- The lowest cross-piece of a mast's inner stage, where its cylinders and chains are fixed.
- Datum: midway between the stage's rails, on their rear faces; x sideways, y rearward.
- Rails: x = 222 to 267.
- Two cylinders on top at (±245, 55), M12 from below, each pushing down with up to 29.7 kN.
- Chain anchors M16: at (±314, 50), pulling up with 9.7 kN; at (±196, 105), pulling up with 8.5 kN.
- Rubber bushes for hoses, for holes of 25, at (±161.5, 120).
- A rib 12 thick, 100 long and 170 high stands under each side, from x = 222.
- The surrounding frame leaves x = 338, and y = 147 out to x = 254, then y = 128 from x = 273.
- In front, lugs pass between x = 174 and 216, back to y = 24, their corners rounded by 18.
- The next stage's rails run alongside, x = 271 to 316, their rear faces at y = 0 too. Behind them lines hang at x = 314 to 334, back to y = 30.
- 120 a year.

All the forces are vertical and behind the rails, so they bend the piece about the rails' rear faces. A cylinder at relief gives 29.7 kN × 55 = 1.6 kN m. The neck, as wide as the rail and 40 mm thick, would take that at 136 MPa; the rib below brings it to about 14.

The outer chains pull beside the rails, so the plate grows an ear on each side, out to x = 333. At the ear's root the 9.7 kN chain causes under 20 MPa. The ears pass the frame with 5 mm to spare, and the rear edge at y = 140 with 7. In front they keep 3 mm from the next stage's rails and from the lines.

The front edge is hollowed to let the lugs by, with about 4 mm at the closest point.

Plate of 40 mm S355 is flame-cut and welded to rails and ribs. The heads of the cylinders' M12 screws, 18 across, come within 2 mm of the ribs, so the weld on each rib's outer side is left out from y = 40 to 70. All holes are drilled in one jig, as chains and cylinders must run parallel to the rails.

The part in build123d (millimetres):

```python
"""Inner foot. Here y runs forward, against the brief's, so all that lies behind the rails has a negative y; the underside is z = 0."""

from build123d import *

RAIL_W = 45
STAGE_STEP = 49
OUTER_X = 365
MIDDLE_X, INNER_X, CARRIER_X = (OUTER_X - k * STAGE_STEP for k in (1, 2, 3))
TIE_T = 40
FREE_AT = (245, -55)
MAIN_PULLEY = (314, -100, 2805)
PULLEY_R = 50
PULLEY_W = 42
FREE_CHAIN_X = 196
FREE_SHEAVE_R = 60
FREE_SHEAVE_W = 26
FREE_SHEAVE_X = FREE_CHAIN_X - PULLEY_W / 2 - FREE_SHEAVE_W - 0.5
LINE_HOLE = (FREE_SHEAVE_X + 13, FREE_AT[1] - FREE_SHEAVE_R - 5)
CLEAR = {3: 3.4, 4: 4.5, 5: 5.5, 6: 6.6, 8: 9, 10: 11, 12: 13.5, 14: 15.5, 16: 17.5}
CUT = Mode.SUBTRACT


def shifted(points, by):
    return [(x + by[0], y + by[1]) for x, y in points]


def pair(half):
    return [(-half, 0), (half, 0)]


def both_sides(right):
    """The corners of a symmetric outline, from those of its right half."""
    return right + [(-c[0], *c[1:]) for c in reversed(right)]


def rounded(corners):
    """A face from corners (x, y) or (x, y, radius)."""
    face = Face(Wire.make_polygon([c[:2] for c in corners]))
    for x, y, r in (c for c in corners if len(c) > 2):
        face = face.fillet_2d(r, [face.vertices().sort_by_distance((x, y, 0))[0]])
    return face


def holes(points, d):
    with Locations(*points):
        Circle(d / 2, mode=CUT)


def inner_tie_sketch(ear):
    """Bowed back round the carrier's chains; the lowest has ears for the main chains."""
    front = [(150, -85, 15), (176, -45, 15), (203, -31, 15), (INNER_X - RAIL_W, -14, 10), (INNER_X - RAIL_W, 0), (INNER_X, 0)]
    flank = [(297, -33, 10), (333, -33, 10), (333, -74, 10), (287, -74, 10)] if ear else [(288, -22, 10), (288, -66, 30)]
    add(rounded(both_sides(front + flank + [(281, -108, 15), (248, -140, 25)])))
    holes(shifted(pair(LINE_HOLE[0]), (0, LINE_HOLE[1])), 25)


with BuildPart() as p:
    with BuildSketch():
        inner_tie_sketch(True)
        holes(shifted(pair(FREE_AT[0]), (0, FREE_AT[1])), CLEAR[12])
        holes(shifted(pair(MAIN_PULLEY[0]), (0, MAIN_PULLEY[1] + PULLEY_R)) + shifted(pair(FREE_CHAIN_X), (0, FREE_AT[1] - PULLEY_R)), CLEAR[16])
    extrude(amount=TIE_T)

result = p.part
```
